The mower's deck has a curved end wall with a rubber skirt outside it, which stops thrown stones. The skirt must be held along its whole top edge.

Datum is the wall's centre of curvature. The rubber is 4 mm thick, its outer face at a radius of 772 mm, and it spans 40.5 degrees either side of the middle. Eighteen M6 screws pass through wall and rubber at a 4.5 degree pitch, the outermost 2.25 degrees from the ends, all 15 mm below the rubber's top. Slits divide the lower part into flaps and end 30 mm below the top.

A stump may drag on one flap with 300 N. Mechanics replace torn skirts on site. 1,000 needed a year; wet grass and stones.

Screws alone would hold the rubber at eighteen points and let a dragged flap tear at its hole. A continuous steel strip presses the 61 mm between them as well.

It is 30 mm high, from the rubber's top edge to the ends of the slits. The whole uncut band is clamped and the flaps stay free. The holes lie on its middle line.

The strip is 3 mm S235. The laser cuts it flat with all eighteen holes, and it is then rolled to an inside radius of 772 mm to lie on the rubber. Holes of 6.6 mm give the M6 screws some room for error in rolling. It spans the same 81 degrees as the skirt, about 1.09 m along the curve, in one piece, so there is no joint where a flap could work loose. Powder coating covers it.

The model, in build123d:

```python
"""Skirt strip."""

from build123d import *

CLEAR = {4: 4.5, 6: 6.6, 8: 9, 10: 11, 12: 13}  # clearance holes, ISO 273
RIM_R = 765
RIM_T = 3
SKIRT_T = 4
SKIRT_TOP_Z = 218
SKIRT_ANGLE = 40.5
STRIP_H = 30
SKIRT_SCREWS = 18
SKIRT_SCREW_Z = SKIRT_TOP_Z - STRIP_H / 2
SKIRT_SCREW_ANGLES = [SKIRT_ANGLE * ((2 * k + 1) / SKIRT_SCREWS - 1) for k in range(SKIRT_SCREWS)]


def radial(angle, radius, z):
    """A place on a band that is rolled about z, with its own z pointing outward; angle 0 is on +x."""
    return Rot(0, 0, angle) * Pos(radius, 0, z) * Rot(0, 90, 0)


def arc_strip(inside, t, top, high, start, end):
    with BuildPart() as strip:
        with BuildSketch(Plane.XZ.rotated((0, 0, start))):
            with Locations((inside, top)):
                Rectangle(t, high, align=(Align.MIN, Align.MAX))
        revolve(axis=Axis.Z, revolution_arc=end - start)
    return strip.part


inside = RIM_R + RIM_T + SKIRT_T
t = RIM_T
top = SKIRT_TOP_Z
high = STRIP_H
angle = SKIRT_ANGLE
hole = CLEAR[6]

with BuildPart() as strip:
    add(arc_strip(inside, t, top, high, -angle, angle))
    with Locations(*[radial(a, inside, SKIRT_SCREW_Z) for a in SKIRT_SCREW_ANGLES]):
        Cylinder(hole / 2, 3 * t, mode=Mode.SUBTRACT)

result = strip.part
```
